15,000 a year of this one, three to a pump. It sits where the water head meets the crankcase, round a 36 mm plunger. Datum is the joint face.

Behind the joint the case has a 46 mm well, with a flat rim at least 52 mm across. A disc on the plunger comes as near as 5.5 mm behind the joint. In front, the head has a 50 mm bore. A brass ring there, 49.8 mm across, pushes back with 5.3 kN on your part's front face, 12 mm ahead of the joint.

Your part passes this force to the aluminium case, centres the head on the well, and holds a lip seal of 36 x 44 x 5 mm that is put in from the front. Water at inlet pressure, up to 60 °C, must not escape round the outside.

The force should end on the case's rim, so the body is wider than the well: 49.95 mm against 46. That leaves a ring of about 298 mm², loaded at 5,280 / 298 = 18 MPa, which cast aluminium bears.

A 45.95 mm tail enters the well by 4 mm and stays 1.5 mm clear of the moving disc. Tail and body fit their bores with 0.05 mm of play, so they line up head and case.

The lip seal sits in a 44 mm bore against a shoulder 6.7 mm ahead of the joint, with a flared mouth to let it in. Outside, a groove 3.2 mm wide and 46 mm across takes a 45 x 2.5 mm O-ring, squeezed 20%. The 1.5 mm rim behind this groove is the weakest section, at 24 MPa in shear. I turn it from C360 brass tube and cut every seal face in one chucking, so they run true to each other.

The model, in CadQuery:

```python
"""Seal retainer."""

import cadquery as cq

PLAY = 0.05
CASE_FRONT = -141
GUIDE_D = 38
GUIDE_REAR = -57
OIL_SEAL, OIL_SEAL_Y = (22, 40, 7), -101.5
GUIDE_BORES = [(46, OIL_SEAL_Y - OIL_SEAL[2] - 0.5 - CASE_FRONT), (OIL_SEAL[1], OIL_SEAL_Y - CASE_FRONT), (GUIDE_D, GUIDE_REAR - CASE_FRONT)]  # well (it centres the seal retainer, and its rim takes the packing's thrust), seal seat, guide: diameter and depth
BORES = [(50, 18), (46, 32), (38, 68.5)]  # rings, packing, chamber: diameter and depth
WELL_FIT, RING_FIT = [(d - PLAY) / 2 for d, _ in (GUIDE_BORES[0], BORES[0])]  # the retainers centre the manifold on the wells
RETAINER = [(18.3, -4), (22.5, -4), (WELL_FIT, -3.5), (WELL_FIT, 0), (RING_FIT, 0), (RING_FIT, 1.5), (23, 1.5), (23, 4.7), (RING_FIT, 4.7), (RING_FIT, 11.5), (24.5, 12), (22.4, 12), (22, 11.3), (22, 6.7), (18.3, 6.7)]

result = cq.Workplane("XZ").polyline(RETAINER).close().revolve(360, (0, 0, 0), (0, 1, 0))
```
